The rear bearing of a servo motor must not move along its axis, because a brake gap of 0.3 depends on it. This part clamps the bearing's outer ring, 35 outside and 29.4 inside with 0.6 corners, which stands 0.2 out of its hub; three M3 screws, evenly spaced on a 41 circle and tightened to 0.6 Nm, go into the hub round it. A spacer 20 across and an inner ring 21.7 across turn in the middle, the recess round the hub is 49.4 across, and a resolver begins 8 mm behind the bearing's face, screw heads included; 10,000 a year.

A flat ring does this, stamped from 2 mm S355 and zinc plated against damp. The bore of 30 stays on the outer ring and covers it out to its corner at 33.8, while the turning ring and spacer have at least 4 mm all round. The outside is 48.4, half a millimetre clear of the recess.

Each screw pulls with about 0.6 / (0.2 × 0.003) = 1 kN, 3.6 mm outside the ring's edge. Nothing holds the plate down inside that edge, so it dishes, and its 9.2 mm wide section between two screws takes about 3,600 / (2 × sin 60°) = 2,080 N mm, which makes 6 × 2,080 / (9.2 × 2²) = 339 MPa. That is close to the yield strength of 355, so the edge of the bore may yield a little; the whole section gives way only at 355 × 9.2 × 2² / 4 = 3,270 N mm, and the hub, 0.2 below, stops the plate from dishing further. Because the bearing stands 0.2 proud, the plate lands on the ring first and works as a stiff spring.

With 3 mm screw heads it is 5 mm high and leaves 3 mm to the resolver. Both faces are alike, so it can't go in wrong.

The part in FreeCAD (millimetres):

```python
"""Bearing plate. Clamps the fixed bearing's outer ring"""

import math

import FreeCAD as App
import Part
from FreeCAD import Vector

PLATE_D, PLATE_BORE, PLATE_T = 48.4, 30, 2
PLATE_SCREWS = 3
PLATE_CIRCLE = 41
PLATE_HOLE = 3.2


def polar(radius, angle):
    return radius * math.cos(math.radians(angle)), radius * math.sin(math.radians(angle))


def ring_of(diameter, count, start=45):
    return [polar(diameter / 2, start + 360 / count * k) for k in range(count)]


PLATE_PLACES = ring_of(PLATE_CIRCLE, PLATE_SCREWS, 90)

plate = Part.makeCylinder(PLATE_D / 2, PLATE_T)
plate = plate.cut(Part.makeCylinder(PLATE_BORE / 2, PLATE_T))
for x, y in PLATE_PLACES:
    plate = plate.cut(Part.makeCylinder(PLATE_HOLE / 2, PLATE_T, Vector(x, y, 0)))

result = plate
Part.show(result)
```
